Two wireless charging heads face each other across 6 mm of air, outdoors, and each needs a front cap over its coil. The cap fits a round metal base. From the base's shoulder, the base is 82 mm across for 8 mm, then 79.8 mm up to 12 mm. On its end lie a ferrite disc, 76 mm across and 3 mm thick, and a coil, 72 mm across and 5 mm thick. Four M3 threads enter the 82 mm part from the side, 5 mm from the shoulder, at 45° to the vertical. An O-ring, 79.5 mm inside and 1.5 mm thick, must keep rain that passes these screws away from the coil. The cap must let the magnetic field through with the coils at most 12 mm apart, and the fitter needs a way to line up the heads. Two a set, 20 a year.

Metal in front of the coil would heat up and block the field, so the cap is plastic. Acetal turns cleanly, takes up little water and comes as rod, which suits 20 round pieces a year.

The cap is 88 mm across and 22.5 mm long. Its face is only 2 mm thick, with 0.5 mm of play over the coil. Across the 6 mm gap the coils are then 6 + 2 x 2.5 = 11 mm apart.

The bore is 80 mm, widened to 82.2 mm for the first 10 mm. The step lies 2 mm beyond the base's thicker part and makes a chamber for the O-ring. There the ring has 1.2 mm between base and cap, a squeeze of 20 %, and it sits between the screws and the coil. Four 3.4 mm holes pass the screws. A small centre mark in the face lines up the heads. A shallow groove also runs round the outside.

CAD program (CadQuery, mm):

```python
"""Head cup."""

import cadquery as cq

CLEAR = {2.5: 2.7, 3: 3.4, 4: 4.5, 5: 5.5}
RIM_CHAMFER = 0.8
LEAD_IN = 0.4
HEAD_D = 88
SPIGOT_L = 12
ROOT_D = 82
ROOT_L = 8
RING_ROOM = 2
CUP_MOUTH = (ROOT_D + 0.2, ROOT_L + RING_ROOM)
CUP_BORE, CUP_FACE, FERRITE_T, COIL_T, COIL_PLAY, CUP_SCREW_Z = 80, 2, 3, 5, 0.5, 5
CUP_L = SPIGOT_L + FERRITE_T + COIL_T + COIL_PLAY + CUP_FACE
CUP_SCREW_ANGLES = (45, 135, 225, 315)
CUP_SEAM, CUP_PIP = (9, 1, 0.4), 0.8  # a ring at this height, its width and depth; the centre mark that the two heads are lined up by

cup = (
    cq.Workplane("XY")
    .circle(HEAD_D / 2)
    .extrude(CUP_L)
    .faces(">Z")
    .edges()
    .chamfer(RIM_CHAMFER)
    # the O-ring is laid on the mouth's shoulder, past the screw holes
    .faces("<Z")
    .workplane()
    .cboreHole(CUP_BORE, CUP_MOUTH[0], CUP_MOUTH[1], CUP_L - CUP_FACE)
    .faces("<Z")
    .edges(cq.selectors.RadiusNthSelector(0))
    .chamfer(LEAD_IN)
)

seam = (
    cq.Workplane("XY", origin=(0, 0, CUP_SEAM[0]))
    .circle(HEAD_D / 2 + CUP_SEAM[2])
    .circle(HEAD_D / 2 - CUP_SEAM[2])
    .extrude(CUP_SEAM[1])
)
pip = (
    cq.Workplane("XZ")
    .polyline([(0, CUP_L), (0, CUP_L - CUP_PIP), (CUP_PIP, CUP_L)])
    .close()
    .revolve(360, (0, 0), (0, 1))
)
cup = cup.cut(seam).cut(pip)

screw_hole = (
    cq.Workplane("YZ", origin=(HEAD_D / 2, 0, CUP_SCREW_Z))
    .circle(CLEAR[3] / 2)
    .extrude(-6)
)
for angle in CUP_SCREW_ANGLES:
    cup = cup.cut(screw_hole.rotate((0, 0, 0), (0, 0, 1), angle))

result = cup
```
